This cover encloses the belt stage of a clean-room axis and keeps its dust in; the inside is held up to 0.1 bar below room pressure. It closes on a flat plate, 142.5 x 76 mm, with M4 threads at ±66.25 and ±33 from the plate's middle, over a 1 mm rubber gasket that should be squeezed by a fifth and no more. On the plate's long centre line turn a wheel that is 70 mm in diameter with its belt, 33.25 mm to one side of the middle, and a 35 mm pulley 69.4 mm from it, both standing up to 27 mm off the plate. Nothing, screw heads included, may reach more than 43 mm from the plate; 400 a year.

The wheel nearly fills the plate's 76 mm, so the room inside follows it: a 72 mm circle leaves 1 mm around the belt and 2 mm of wall at the thinnest. Elsewhere the walls are 4 mm and the outer floor 3 mm, ample for 0.1 bar, which is about 110 N over the whole face.

The housing is 35 mm high and 32 mm deep inside, almost 6 mm clear of the moving parts. With 4 mm screw heads it stands 39.8 mm off the plate, within the 43.

A post in each corner carries an M4 screw. Each post ends in a round stop 0.8 mm high that passes through the gasket and meets the plate. The 1 mm rubber is then squeezed by 20% and no more, with the screws tightened to 3 N m at most. That pulls about 3.75 kN in each screw, or 217 MPa on the stop's ring of 17.3 mm², where 6061-T6 yields at about 275 MPa; much more would crush the stops and squeeze the rubber further.

It is milled from 6061-T6 plate, with 5.5 mm inner corners for an 11 mm cutter, and anodised all over.

The model, in CadQuery:

```python
"""Reduction housing, with its open side down. The origin is over the plate's middle, on the rim that presses the gasket; the plate lies at z = -0.8, where the stops end."""

import cadquery as cq

CLEARANCE = {3: 3.4, 4: 4.5, 5: 5.5}

CASE_X = (-38, 104.5)
CASE_Z = 38
CASE_MID, CASE_L = sum(CASE_X) / 2, CASE_X[1] - CASE_X[0]
HOUSING_H, HOUSING_R = 35, 1.5
HOUSING_WALL, HOUSING_FLOOR, POST, POST_R, WHEEL_ROOM_D = 4, 3, 10, 5.5, 72
STOP_D = 6.5
STOP_H = 0.8
CASE_SCREWS = (CASE_L - POST, 2 * CASE_Z - POST, 2, 2)


def case_room(height):
    """The room in the housing, with a post left in each corner; it is widened round the large pulley."""
    x, z = CASE_L / 2, CASE_Z
    along = (
        cq.Workplane("XY")
        .rect(2 * (x - HOUSING_WALL), 2 * (z - POST))
        .extrude(height)
        .edges("|Z")
        .fillet(POST_R)
    )
    across = (
        cq.Workplane("XY")
        .rect(2 * (x - POST), 2 * (z - HOUSING_WALL))
        .extrude(height)
        .edges("|Z")
        .fillet(POST_R)
    )
    wheel = cq.Workplane("XY").center(-CASE_MID, 0).circle(WHEEL_ROOM_D / 2).extrude(height)
    return along.union(across).union(wheel)


housing = (
    cq.Workplane("XY")
    .rect(CASE_L, 2 * CASE_Z)
    .extrude(HOUSING_H)
    .edges("|Z")
    .fillet(HOUSING_R)
    .cut(case_room(HOUSING_H - HOUSING_FLOOR))
)
stops = cq.Workplane("XY").rarray(*CASE_SCREWS).circle(STOP_D / 2).extrude(-STOP_H)
screw_holes = (
    cq.Workplane("XY")
    .workplane(offset=HOUSING_H)
    .rarray(*CASE_SCREWS)
    .circle(CLEARANCE[4] / 2)
    .extrude(-(HOUSING_H + STOP_H))
)

result = housing.union(stops).cut(screw_holes)
```
